- Upper shell of a palm-sized four-rotor drone, over its battery and power switch.
- Datum: craft's centre at ground level; x across, y aft, z up; mm.
- Rim: z 22.5 at both ends, half width 14.3, half-ellipse ends 16.5 long reaching y ±37.6. Between y ±21 it rests on a deck at z 25.
- Deck: 1.1 thick, with 1.8 holes at (±11.8, ±14).
- Battery pack enters from aft: 19.8 wide, top z 34.9; its own tail cap begins at y 31.1. Its barb, 6.4 wide, top z 41, rear face y 28.15, needs a catch. The barb's tongue, as wide, runs aft from y 11.2 with its top at z 40.2; the pad at its root is 12.6 wide and rises to z 35.6.
- Switch board: underside z 36.8, 0.8 thick, centre y 6.7, holes at x ±5.3. Plunger top z 40.1, 0.15 travel, 1.6 N, worked from outside. Two 0.6 wires run forward from it.
- Propellers sweep radius 27.5 about (±40, ±39.5).
- Load: 30 N down on the roof.
- 200,000 a year.

The shell must carry a hand, guide a battery and work a switch, all in one piece. Moulded ABS, 1.1 mm thick, does this at the volume.

Four bosses stand on the deck over its holes and take 1.4 x 12 mm screws from below. The long screw lets each boss be cored for 11.4 mm, which limits sink marks on the roof. About 3.9 mm of the screw, with its point, enters the pilot hole.

The power button is a tongue cut into the roof, with a 0.45 mm gap round it. Its post ends 0.1 mm above the plunger, so 0.25 mm of bending works the switch.

At the tail the shell is cut away at y 30.8 for the pack's cap. A block with its underside at z 40.3 overlaps the barb by 0.7 mm. Ribs 0.15 and 0.3 mm above the pack keep it down, and two forks hold the switch's wires out of its way. Six blind recesses mark the shoulders.

The part in FreeCAD (millimetres):

```python
"""Canopy."""

import math
import FreeCAD as App
import Part
from FreeCAD import Vector

WALL = 1.1
RIB = 1.0
DRAFT = 1.0
RIB_DRAFT = 0.6
SHUT_OFF = 3.2  # the lean of a window's edge at which the mould's halves shut on each other
PLAY = 0.15  # between two mouldings, or round a bought part
GATE_POCKET = (2.8, 0.6)  # (wide, deep) in the rim, at the tail: it sinks the gate's vestige
ROTORS = {"front left": (1, -1, -1), "front right": (-1, -1, 1), "rear right": (-1, 1, -1), "rear left": (1, 1, 1)}
BAND_LOW = 19.2
BAND_TOP = 22.5
DECK = 25
TOP = 42.5
BAND = (14.3, 37.6, 37.6, 16.5)
CANOPY = [(BAND_TOP, *BAND), (27, 14.2, 37.2, 37.5, 16.4), (31, 14.0, 36.5, 37.3, 16.2), (35, 13.5, 35.4, 36.9, 16), (39, 12.5, 33.5, 35.5, 16.2), (TOP, 9.1, 28, 29.8, 13.5)]
SADDLE = [(22.4, BAND_LOW - 2), (22.3, 24.2), (21.2, DECK)]  # (y, z) of the deck's share of the flank
TAIL_SEAM = 30.8
SHELL_SCREW_L = 5
CANOPY_SCREW_L = 12
PILOT_D = 1.1
PILOT_DEPTH = 3.8
SHELL_PILOT = 4.4
BOSS_D = 3
CANOPY_SCREW, CANOPY_BOSS_D, CANOPY_BORE = (11.8, 14), 3.4, 1.45  # a long screw lets a stepped pin core the boss nearly to the roof
VENT_X, VENT_Y, VENT_SIZE, VENT_PITCH, VENT_FLOOR = 10.45, 8, (1.6, 3.4), 5, 40
BUTTON_Y, BUTTON_SIZE, BUTTON_NECK, BUTTON_ROOT, BUTTON_GAP = 8.5, (6.1, 4.9), 3, 12.6, 0.45
BUTTON_POST = (2.2, 1.1)
BUTTON_PLAY = 0.1
FORK_X, FORK_Y, FORK_GAP, FORK_TIP = -2, (-10, -24), 1.3, 37.5  # forks that keep the switch's lead out of the bay
SYMBOL_R, SYMBOL_W, SYMBOL_DEPTH = 1.5, 0.45, 0.12
GUIDE_X, GUIDE_L, GUIDES = 7.3, 8, [(-16, 0.15), (22, 0.3)]  # (y, play) of the ribs above the battery
CATCH_Y, CATCH_Z, CATCH_W = 28.6, 40.3, 8
CASE_W = 19.8
CASE_TOP = 34.9
BOARD_T = 0.8
SWITCH_BOARD_Z = 36.8
SWITCH_SCREW_X = 5.3
SWITCH = (4.2, 3.2, 2.5)
SWITCH_Y = 6.7
CORNERS = [(sx, sy) for sx, sy, _ in ROTORS.values()]


def slope(degrees):
    return math.tan(math.radians(degrees))


def four(x, y):
    return [(sx * x, sy * y) for sx, sy in CORNERS]


def post(x, y, root, tip, d, draft=RIB_DRAFT):
    """A round boss or pin along z, d across at its tip and thicker toward its root."""
    length = abs(tip - root)
    thick = d / 2 + length * slope(draft)
    low, high = (thick, d / 2) if tip > root else (d / 2, thick)
    cone = Part.makeCone(low, high, length, Vector(x, y, min(root, tip)))
    if x < 0:  # the seam faces the nearer flank, where the wall swallows it
        cone.rotate(Vector(x, y, 0), Vector(0, 0, 1), 180)
    return cone


def rib(x, y, root, tip, wide, long, draft=RIB_DRAFT):
    """A rib or block along z, wide x long at its tip and thicker toward its root."""
    grow = 2 * abs(tip - root) * slope(draft)
    wires = []
    for z, more in ((root, grow), (tip, 0)):
        dx, dy = (wide + more) / 2, (long + more) / 2
        corners = [Vector(x + sx * dx, y + sy * dy, z) for sx, sy in ((-1, -1), (1, -1), (1, 1), (-1, 1))]
        wires.append(Part.makePolygon(corners + corners[:1]))
    return Part.makeLoft(wires, True, True)


def plan(z, half, nose, tail, end, inset=0):
    """The body's outline at one level: straight flanks between two half ellipses."""
    ends = []
    for way, reach in ((1, tail), (-1, nose)):
        centre = Vector(0, way * (reach - end), z)
        ellipse = Part.Ellipse(centre + Vector(0, way * (end - inset), 0), centre + Vector(-way * (half - inset), 0, 0), centre)
        ends.append(Part.ArcOfEllipse(ellipse, -math.pi / 2, math.pi / 2).toShape())
    x, rear, front = half - inset, tail - end, end - nose
    return Part.Wire([
        ends[0],
        Part.LineSegment(Vector(-x, rear, z), Vector(-x, front, z)).toShape(),
        ends[1],
        Part.LineSegment(Vector(x, front, z), Vector(x, rear, z)).toShape(),
    ])


def inward(levels, wall):
    """The levels of the surface that lies wall inside, running past the open rim."""
    if not wall:
        return [(*level, 0) for level in levels]
    way = math.copysign(1, levels[-1][0] - levels[0][0])
    leans = [math.atan2(a[1] - b[1], abs(b[0] - a[0])) for a, b in zip(levels, levels[1:])] + [math.pi / 2]
    rows = [(levels[0][0] - way / 2, *levels[0][1:], wall)]
    for level, before, after in zip(levels[1:], leans, leans[1:]):
        mitre, lean = wall / math.cos((after - before) / 2), (after + before) / 2
        rows.append((level[0] - way * mitre * math.sin(lean), *level[1:], mitre * math.cos(lean)))
    return rows


def dome(wall=0):
    """The upper body: swelling walls, a bevelled shoulder and the flat top."""
    wires = [plan(*level) for level in inward(CANOPY, wall)]
    walls = Part.makeLoft(wires[:-1], True, False, False, 8)
    shoulder = Part.makeLoft(wires[-2:], True, True)
    return walls.fuse(shoulder).removeSplitter()


def across(points, half):
    """A prism along x, half to each side, over a profile of (y, z) points."""
    corners = [Vector(-half, y, z) for y, z in points]
    return Part.Face(Part.makePolygon(corners + corners[:1])).extrude(Vector(2 * half, 0, 0))


def saddle(grow=0):
    """The stretch of the body between the rim's two ends, which belongs to the deck."""
    return across([(y + grow, z) for y, z in SADDLE] + [(-y - grow, z) for y, z in SADDLE[::-1]], 20)


def pilot(x, y, mouth, way, depth=PILOT_DEPTH):
    """A drafted hole for a thread-forming screw, PILOT_D across halfway along its thread."""
    return post(x, y, mouth, mouth + way * depth, PILOT_D + (PILOT_DEPTH - 2 * depth) * slope(DRAFT), DRAFT)


def gate_pocket(rim, way):
    """The pocket at the tail in a shell's rim, sunk upward (way 1) or downward (way -1)."""
    return rib(0, BAND[2] - WALL, rim - way * PLAY, rim + way * GATE_POCKET[1], GATE_POCKET[0], 2 * WALL, 3 * SHUT_OFF)


def button_slot():
    """The gap round the power button's tongue."""
    tongues = []
    for grow in (2 * BUTTON_GAP, 0):
        wide, long, neck = BUTTON_SIZE[0] + grow, BUTTON_SIZE[1] + grow, BUTTON_NECK + grow
        pad = Part.makeBox(wide, long, WALL, Vector(-wide / 2, BUTTON_Y - long / 2, TOP - WALL))
        pad = pad.makeFillet(0.2 + grow / 2, [e for e in pad.Edges if e.BoundBox.ZLength > WALL / 2])
        stem = Part.makeBox(neck, BUTTON_ROOT - BUTTON_Y, WALL, Vector(-neck / 2, BUTTON_Y, TOP - WALL))
        tongues.append(pad.fuse(stem).removeSplitter())
    return tongues[0].cut(tongues[1])


def button_symbol():
    """The power symbol: a ring, open toward the nose, and a bar in its gap."""
    floor = TOP - SYMBOL_DEPTH
    centre = Vector(0, BUTTON_Y, floor)
    ring = Part.makeCylinder(SYMBOL_R + SYMBOL_W / 2, SYMBOL_DEPTH, centre)
    ring = ring.cut(Part.makeCylinder(SYMBOL_R - SYMBOL_W / 2, SYMBOL_DEPTH, centre))
    ring.rotate(centre, Vector(0, 0, 1), -90)  # the seam falls in the gap
    ring = ring.cut(Part.makeBox(3.5 * SYMBOL_W, 2 * SYMBOL_W, SYMBOL_DEPTH, centre + Vector(-1.75 * SYMBOL_W, -SYMBOL_R - SYMBOL_W, 0)))
    r = SYMBOL_W / 2
    middle, reach = BUTTON_Y - 0.6 * SYMBOL_R, 0.7 * SYMBOL_R - r
    low, high = middle - reach, middle + reach
    outline = Part.Wire([
        Part.Arc(Vector(r, high, floor), Vector(0, high + r, floor), Vector(-r, high, floor)).toShape(),
        Part.LineSegment(Vector(-r, high, floor), Vector(-r, low, floor)).toShape(),
        Part.Arc(Vector(-r, low, floor), Vector(0, low - r, floor), Vector(r, low, floor)).toShape(),
        Part.LineSegment(Vector(r, low, floor), Vector(r, high, floor)).toShape(),
    ])
    return [ring, Part.Face(outline).extrude(Vector(0, 0, SYMBOL_DEPTH))]


def tail_cut(lean):
    """All that lies behind the seam between canopy and battery cap."""
    return across([(TAIL_SEAM, DECK), (45, DECK), (45, TOP + 2), (TAIL_SEAM + (TOP + 2 - DECK) * slope(lean), TOP + 2)], 16)


def bay_mouth():
    """The way for the pack through the canopy's tail, just forward of the cap; its sides lean, and guide the case at its shoulders."""
    return rib(0, TAIL_SEAM, DECK, CASE_TOP - 0.4, CASE_W + PLAY, 6, SHUT_OFF)


def make_canopy():
    roof, thread = TOP - WALL, DECK + CANOPY_SCREW_L - SHELL_SCREW_L
    fittings = [post(x, y, TOP, DECK, CANOPY_BOSS_D) for x, y in four(*CANOPY_SCREW)]
    fittings += [post(way * SWITCH_SCREW_X, SWITCH_Y, TOP, SWITCH_BOARD_Z + BOARD_T, BOSS_D) for way in (1, -1)]
    fittings += [rib(way * GUIDE_X, y, TOP, CASE_TOP + play, RIB, GUIDE_L) for way in (1, -1) for y, play in GUIDES]
    fittings.append(rib(0, CATCH_Y + 1.5, TOP, CATCH_Z, CATCH_W, 3))
    fittings += [rib(FORK_X + way * (FORK_GAP + RIB) / 2, y, TOP, FORK_TIP, RIB, 2, 1.5 * DRAFT) for way in (1, -1) for y in FORK_Y]
    fittings += [rib(way * (VENT_X + 0.5), VENT_Y, TOP, VENT_FLOOR - RIB, VENT_SIZE[0] + 1 + 2 * RIB, 2 * VENT_PITCH + VENT_SIZE[1] + 2 * RIB) for way in (1, -1)]
    fittings = fittings[0].multiFuse(fittings[1:]).removeSplitter().common(dome(WALL / 2))

    canopy = dome().cut(dome(WALL)).cut(saddle(PLAY))
    canopy = canopy.fuse(fittings).removeSplitter()
    canopy = canopy.cut(tail_cut(-RIB_DRAFT))
    canopy = canopy.cut([bay_mouth(), gate_pocket(BAND_TOP, 1)])
    canopy = canopy.cut([rib(way * VENT_X, VENT_Y + row * VENT_PITCH, VENT_FLOOR + 3, VENT_FLOOR, *VENT_SIZE, 2) for way in (1, -1) for row in (-1, 0, 1)])
    # power button: a tongue with its symbol, and a post that reaches the switch
    canopy = canopy.cut(button_slot())
    canopy = canopy.cut(button_symbol())
    canopy = canopy.fuse(rib(0, SWITCH_Y, roof, SWITCH_BOARD_Z + BOARD_T + SWITCH[2] + BUTTON_PLAY, *BUTTON_POST)).removeSplitter()
    canopy = canopy.cut([post(x, y, DECK, thread, CANOPY_BORE) for x, y in four(*CANOPY_SCREW)])
    canopy = canopy.cut([pilot(x, y, thread, 1, SHELL_PILOT) for x, y in four(*CANOPY_SCREW)])
    canopy = canopy.cut([pilot(way * SWITCH_SCREW_X, SWITCH_Y, SWITCH_BOARD_Z + BOARD_T, 1) for way in (1, -1)])
    return canopy.removeSplitter()


result = make_canopy()
Part.show(result)
```
